Box on the back of a robot's pedestal, where the supply cables plug in. 300 a year. Datum: centre of the pedestal's underside, on the table; x forward, z up, mm.

- Pedestal neck: flat open face at x = -153, from z = 9 to 207; half width 55 at top and bottom, 72 at mid-height. Four M5 threads at y = ±38, z = 24 and 192.
- Power socket: window 35 × 52, flange 43 × 80, four M4 screws on 32 × 70; 12 deep inside.
- Signal socket: 20 mm body, 32 mm square flange with M3 threads on a 24 mm square.
- M12 × 1 air fitting.
- Inside, facing the neck: a board 84 × 76 on five M3 screws, and an M4 earth screw. The board's holes, as y, z from its centre: (-37.5, -33.5), (37.5, -33.5), (37.5, 33.5), (-3, 33.5), (-37.5, 5).
- At least 35 mm between sockets and board for leads.
- Grinding dust and coolant splash; it comes off from behind, with its leads on.

The box continues the neck's bellied outline and has to carry sockets, board and earth in one sealed shell. At 300 a year a sand casting in A356 gives that shape; its fits are milled from two sides only, the rim and the back.

The walls are 5 mm, but the sloping one below the back thickens toward it from 5.5 to 8.4 mm. The back is 7 mm, because it holds the threads for the power socket and the air fitting. It is faced flat at x = -228, and a raised land extends it under the lower end of the power flange.

Six tapered posts rise from the back to x = -174 for the board and the earth screw. This leaves 42 mm behind the board for leads, and the board can be reached as soon as the box is off. Between each of the two lowest posts and the M5 screw boss below it, the core would have only 1.7 to 3.4 mm of sand, which would break or burn in. So a rib fills each of these gaps up to x = -176, 2 mm short of the finished posts, where the cutter that faces them clears it. It is 9 mm wide there and widens toward the back for its draft.

The four M5 screws go in from behind, with 7.5 mm of metal under their heads. The lower two counterbores are 47 mm deep; the upper two are short and break out through the sloping top. Toward the inside they leave 2.5 mm of wall at the thinnest. The rim is sunk 0.7 mm for a foam gasket, except for a pad round each screw, so the screws clamp metal on metal.

CAD program (FreeCAD, mm):

```python
"""Connector box."""

import math
import FreeCAD as App
import Part
from FreeCAD import Vector

STOCK = 2  # on the faces and bores of castings
DRAFT = math.tan(math.radians(1.5))
COVER_STOCK = 1.5  # on the rims of covers
GASKET = 0.7
PAD = {3: 5, 4: 6.2, 5: 8.5}  # thread: diameter of the pad round each screw, where the box bears on the neck, metal on metal
PITCH = {3: 0.5, 4: 0.7, 5: 0.8, 6: 1, 8: 1.25, 10: 1.5, 12: 1, 16: 2}
CLEARANCE = {3: 3.4, 4: 4.5, 5: 5.5, 6: 6.6, 10: 11}
COUNTERBORE = {3: 6.5, 4: 8, 5: 9.5, 6: 12}
DRILL_POINT = 140


def spot(x, at):
    """The point at that level along the x axis; at gives y and z."""
    return Vector(x, at[0], at[1])


def polar(radius, angle, about):
    return (about[0] + radius * math.cos(math.radians(angle)), about[1] + radius * math.sin(math.radians(angle)))


def corners(u, v, about):
    return [(about[0] + a * u, about[1] + b * v) for a, b in ((1, 1), (-1, 1), (-1, -1), (1, -1))]


def line(a, b):
    return Part.LineSegment(a, b).toShape()


def arc(a, b, c):
    return Part.Arc(a, b, c).toShape()


def rod(start, end, d, at, d_end=None):
    """A cylinder or cone along the x axis, d across at start."""
    way, length = Vector(1 if end > start else -1, 0, 0), abs(end - start)
    if d_end in (None, d):
        return Part.makeCylinder(d / 2, length, spot(start, at), way)
    return Part.makeCone(d / 2, d_end / 2, length, spot(start, at), way)


def frame(x, box, radius, grow=0):
    """The rounded rectangle u0, u1, v0, v1."""
    u0, u1, v0, v1 = box
    r = radius + grow
    centres = [(u1 - radius, v1 - radius), (u0 + radius, v1 - radius), (u0 + radius, v0 + radius), (u1 - radius, v0 + radius)]
    rounds = [[spot(x, polar(r, 90 * k + turn, c)) for turn in (0, 45, 90)] for k, c in enumerate(centres)]
    edges = []
    for k in range(4):
        edges += [line(rounds[k - 1][2], rounds[k][0]), arc(*rounds[k])]
    return Part.Wire(edges)


def slab(start, end, box, radius=0):
    """A rounded block from start to end."""
    if radius:
        return Part.Face(frame(start, box, radius)).extrude(Vector(end - start, 0, 0))
    u0, u1, v0, v1 = box
    return Part.makeBox(abs(end - start), u1 - u0, v1 - v0, Vector(min(start, end), u0, v0))


def spun(profile, at):
    """The profile (radius, level) turned about the x axis through at."""
    points = [spot(x, (at[0] + r, at[1])) for r, x in profile]
    return Part.Face(Part.makePolygon(points + points[:1])).revolve(spot(0, at), Vector(1, 0, 0), 360)


def whole(shape):
    """The one solid that a boolean leaves, without its crumbs."""
    return max(shape.Solids, key=lambda s: s.Volume)


def less(first, *others):
    return whole(first.cut(list(others)))


def lugs(rim, top, points, middle, d):
    """Drafted screw bosses that grow from the rim to the top and run out into the wall, away from middle(point)."""
    out = []
    for p in points:
        m = middle(p)
        angle = math.degrees(math.atan2(p[1] - m[1], p[0] - m[0]))
        far = spot(0, polar(30, angle, (0, 0)))
        wires = []
        for level, r in ((rim, d / 2), (top, d / 2 + DRAFT * abs(top - rim))):
            a, tip, b = (spot(level, polar(r, angle + turn, p)) for turn in (90, 180, 270))
            wires.append(Part.Wire([arc(a, tip, b), line(b, b + far), line(b + far, a + far), line(a + far, a)]))
        out.append(Part.makeLoft(wires, True, True))
    return out


def facing(top, floor, box, radius=0):
    return [slab(top, floor, box, radius)]


def gasket_bed(level, box, m, screws):
    """Sinks the faced rim of a cover, except for a pad round each screw."""
    floor = level - GASKET
    return [less(slab(level + 1, floor, box), *(rod(level + 1, floor, PAD[m], p) for p in screws))]


def drill_point(d):
    return d / 2 / math.tan(math.radians(DRILL_POINT / 2))


def holes(top, floor, size, points, d=None, past=0):
    """Drilled holes; a drill of diameter d may go past the hole's floor."""
    d = d or size
    up = 1 if top > floor else -1
    end = floor - up * past
    step = [(d / 2, floor), (size / 2, floor)] if past else []
    return [spun([(0, end - up * drill_point(d)), (d / 2, end), *step, (size / 2, top + up * 0.3), (0, top + up * 0.3)], p) for p in points]


def counterbores(top, floor, d, points):
    return [rod(top, floor, d, p) for p in points]


def tapped(top, floor, m, points):
    return holes(top, floor, m, points, m - PITCH[m], 2.5 * PITCH[m])


NECK_X, NECK_Z, NECK_RADIUS, NECK_HALF = -153, (9, 207), 12, (55, 72)  # half widths at its edges and at its belly
BOX_SCREWS = corners(38, 84, (0, sum(NECK_Z) / 2))


def barrel(x, edge, belly, z0, z1):
    """The section of neck and box: bellied sides, and a ridge above and below for their draft."""
    middle, half, bulge = (z0 + z1) / 2, (z1 - z0) / 2, belly - edge
    radius = (half ** 2 + bulge ** 2) / (2 * bulge)
    hub = belly - radius
    # Corner rounding, reckoned from the centre of the side's arc
    slope = math.atan(DRAFT)
    up = Vector(0, math.sin(slope), math.cos(slope))
    out = Vector(0, math.cos(slope), -math.sin(slope))
    reach = up.dot(Vector(0, edge - hub, half)) - NECK_RADIUS
    centre = up * reach + out * math.sqrt((radius - NECK_RADIUS) ** 2 - reach ** 2)
    ray = Vector(centre).normalize()
    flat = centre + up * NECK_RADIUS
    tip = centre + (up + ray).normalize() * NECK_RADIUS
    side = ray * radius

    def place(p, s, t):
        return Vector(x, s * (hub + p.y), middle + t * p.z)

    def ridge(t):
        return Vector(x, 0, middle + t * (half + DRAFT * edge))

    edges = []
    for s, t in ((1, 1), (-1, -1)):
        edges += [
            line(ridge(t), place(flat, s, t)),
            arc(place(flat, s, t), place(tip, s, t), place(side, s, t)),
            arc(place(side, s, t), Vector(x, s * belly, middle), place(side, s, -t)),
            arc(place(side, s, -t), place(tip, s, -t), place(flat, s, -t)),
            line(place(flat, s, -t), ridge(-t)),
        ]
    return Part.Wire(edges)


BOX_BACK, BOX_WALL = -228, 5
BOX_HALF = (45, 59)  # at its back
BOX_SIDE = [(-140, 220), (-156, 204), (-172, 182), (-197, 163), (BOX_BACK - STOCK, 151), (BOX_BACK - STOCK, 84), (-203, 11), (-140, 3)]
BOX_SIDE_ROOM = [(-140, 204), (-153, 198), (-169, 178), (-195, 158), (BOX_BACK + 7, 147), (BOX_BACK + 7, 85), (-199, 16), (-140, 12)]
POWER_AT, SIGNAL_AT = (-30, 112), (14, 128)
POWER_FLANGE = (43, 80)
POWER_WINDOW = (35, 52)
POWER_SCREWS, SIGNAL_SCREWS = corners(16, 35, POWER_AT), corners(12, 12, SIGNAL_AT)
BOARD_X = -174
BOARD_AT = (0, 73)
BOARD_HOLES = [(-37.5, -33.5), (37.5, -33.5), (37.5, 33.5), (-3, 33.5), (-37.5, 5)]
BOARD_SCREWS = [(BOARD_AT[0] + u, BOARD_AT[1] + v) for u, v in BOARD_HOLES]
BOX_SEAT = NECK_X - 7.5
EARTH_AT, AIR_AT = (42, 124), (14, 97)
BOX_RIM = (-100, 100, -20, 240)


def round_power(size, grow=0.0):
    """A rectangle about the power connector."""
    return [middle + s * (length / 2 + grow) for middle, length in zip(POWER_AT, size) for s in (-1, 1)]


BOX_CUTS = [
    facing(NECK_X + 4, NECK_X, BOX_RIM),
    gasket_bed(NECK_X, BOX_RIM, 5, BOX_SCREWS),
    counterbores(BOARD_X + 4, BOARD_X, 13, BOARD_SCREWS),
    tapped(BOARD_X, BOARD_X - 7, 3, BOARD_SCREWS),
    counterbores(BOARD_X + 4, BOARD_X, 13, [EARTH_AT]),
    tapped(BOARD_X, BOARD_X - 9, 4, [EARTH_AT]),
    counterbores(BOARD_X + 4, BOX_BACK + 6, 8, SIGNAL_SCREWS),
    holes(NECK_X, BOX_SEAT - 1, CLEARANCE[5], BOX_SCREWS),
    facing(BOX_BACK - 4, BOX_BACK, (-75, 75, 65, 170)),
    facing(BOX_BACK - 1, BOX_BACK + 10, round_power(POWER_WINDOW), 4),
    [rod(BOX_BACK - 1, BOX_BACK + 10, 21, SIGNAL_AT)],
    holes(BOX_BACK, BOX_BACK + 7, CLEARANCE[3], SIGNAL_SCREWS),
    tapped(BOX_BACK, BOX_BACK + 9, 4, POWER_SCREWS),
    tapped(BOX_BACK, BOX_BACK + 9, 12, [AIR_AT]),
    counterbores(-215, BOX_SEAT, COUNTERBORE[5], BOX_SCREWS),
]


def box_body(side, wall, start):
    """Bellied like the neck, narrowing to the back, under the side outline."""
    sections = [barrel(x, edge - wall, belly - wall, NECK_Z[0] + rise + wall, NECK_Z[1] - rise - wall)
        for x, (edge, belly), rise in ((start, NECK_HALF, 0), (BOX_BACK - 4, BOX_HALF, 3))]
    top = Part.BSplineCurve()
    top.interpolate([Vector(x, -90, z) for x, z in side[:5]])
    rest = Part.makePolygon([Vector(x, -90, z) for x, z in side[4:] + side[:1]])
    outline = Part.Face(Part.Wire([top.toShape()] + rest.Edges))
    return whole(Part.makeLoft(sections, True, False).common(outline.extrude(Vector(0, 180, 0))))


def box_form():
    """Skin and room, as cast."""
    rim = NECK_X + COVER_STOCK
    pads = lugs(rim + 2, -215, BOX_SCREWS, lambda p: (p[0] * 0.6, sum(NECK_Z) / 2), 14)
    posts = [rod(BOARD_X + STOCK, BOX_BACK, 9, p, 12) for p in (*BOARD_SCREWS, EARTH_AT)]
    # Ribs from the two lowest posts to the screw bosses below them, where the core's sand would be too thin
    top, root = BOARD_X - STOCK, BOX_BACK + 14
    grow = DRAFT * (top - root)
    ribs = []
    for (y, z), (_, low) in zip(BOARD_SCREWS[:2], BOX_SCREWS[2:]):
        rib = Part.makeWedge(y - 4.5, -top, low, low - grow, y - 4.5 - grow, y + 4.5, -root, z, z + grow, y + 4.5 + grow)
        ribs.append(rib.rotated(Vector(0, 0, 0), Vector(0, 0, 1), 90))
    flange = round_power(POWER_FLANGE, 2)
    land = Part.makeLoft([frame(BOX_BACK + 14, flange, 5), frame(BOX_BACK - STOCK, flange, 5, -0.6)], True, True)
    skin = whole(box_body(BOX_SIDE, 0, rim).fuse(land))
    return skin, less(box_body(BOX_SIDE_ROOM, BOX_WALL, rim + 1), *pads, *posts, *ribs)


def make_connector_box():
    box = less(*box_form())
    for cut in BOX_CUTS:
        box = less(box, *cut)
    return box


result = make_connector_box()
Part.show(result)
```
